- Job: hang a payload of up to 3 kg under a quadcopter, and come off without loosening the frame.
- Datum: craft centre, x across, y along, in mm.
- Payload: four M3 screws on 139 (x) by 62 (y). It needs a flat face with nothing standing out.
- Frame above: a flat plate with M3 threads at (±22, 0) and (0, ±22).
- Eight bolt heads, 5.5 across and 3 high, stand down from that plate at (±24, ±24) and (±32, ±32).
- A 2 mm hex key must reach screws above at (±15.25, ±15.25).
- Load: 3 g in flight, or 22.5 N down at each payload screw, and about 5 g in a hard landing.
- Used outdoors in dry weather; 15,000 needed a year.

The payload face has to be flat although eight bolt heads stand in the way. A 3 mm plate would be exactly as thick as the heads are high, which leaves nothing for the sheet's tolerance: where the sheet is 0.2 mm thin, the heads would stand out by as much. So the plate is 4 mm thick, which keeps the heads 1 mm behind its face, or 0.8 mm where the sheet is that thin. Holes of 6.5 mm let it pass over the bolt heads with 0.5 mm to spare all round, so the frame bolts stay tight when the plate comes off.

Its own four screws are countersunk for the same reason. They are M3 x 10: the frame's threads end 8.5 mm above the payload face, and an 8 mm screw would stop short of that. Four 4 mm holes let the hex key through.

The outline is 156 x 76 mm, which puts the payload holes 8.5 and 7 mm from the edges. At 3 g, two corners pull 45 N at 47.5 mm beyond the fixing screw. The section there, less its holes, is 56 x 4 mm, so the stress averages about 14 MPa, or 24 MPa in a hard landing, with more beside the screw: its hole alone about doubles the stress, to some 48 MPa in that landing. Phenolic laminate bears roughly 100 MPa, which leaves about half in hand where one screw gathers the load of the whole width. At 3 mm the averages would be 25 and 42 MPa, and the hole's edge would see some 85 MPa, which leaves too little. It is routed from sheet and countersunk from the payload side in the same set-up.

CAD program (build123d, mm):

```python
"""Belly plate. Lies with its payload face up."""

from build123d import *

BELLY_T = 4  # 1 mm more than the arm bolts' heads are high
M3_HOLE = 3.2
HEAD_HOLE, SUNK_HEAD = 6.5, 6.7  # clears an ISO 4762 M3 head; takes an ISO 10642 M3 head
CORNERS = [(1, -1), (1, 1), (-1, 1), (-1, -1)]  # front right, rear right, rear left, front left
FRONT_POST, MID_POST, REAR_POST = (27.5, -117), 32, (17.5, 113)
STACK = 30.5  # standard square of controller stacks and video transmitters
ROOT_BOLT = 24  # x and y of the inner arm bolts
KEY_HOLE = 4  # lets a hex key reach the stack screws
BELLY_L, BELLY_W, BELLY_R = 156, 76, 7
BELLY_HOLES = (139, 62)
BELLY_SCREW = 22  # its own four screws stand between the arms


def four(x, y):
    return [(sx * x, sy * y) for sx, sy in CORNERS]


def pair(x, y):
    return [(x, y), (-x, y)]


POSTS = four(MID_POST, MID_POST) + pair(*FRONT_POST) + pair(*REAR_POST)
STACK_HOLES = four(STACK / 2, STACK / 2)
ROOT_BOLTS = four(ROOT_BOLT, ROOT_BOLT)
BELLY_SCREWS = pair(BELLY_SCREW, 0) + [(0, BELLY_SCREW), (0, -BELLY_SCREW)]

with BuildPart() as plate:
    with BuildSketch():
        RectangleRounded(BELLY_L, BELLY_W, BELLY_R)
        with GridLocations(*BELLY_HOLES, 2, 2):
            Circle(M3_HOLE / 2, mode=Mode.SUBTRACT)
        with Locations(POSTS[:4] + ROOT_BOLTS):  # passes over the heads of the arm bolts
            Circle(HEAD_HOLE / 2, mode=Mode.SUBTRACT)
        with Locations(STACK_HOLES):
            Circle(KEY_HOLE / 2, mode=Mode.SUBTRACT)
    extrude(amount=BELLY_T)
    with Locations([(x, y, BELLY_T) for x, y in BELLY_SCREWS]):
        CounterSinkHole(M3_HOLE / 2, SUNK_HEAD / 2, BELLY_T, 90)

result = plate.part
```
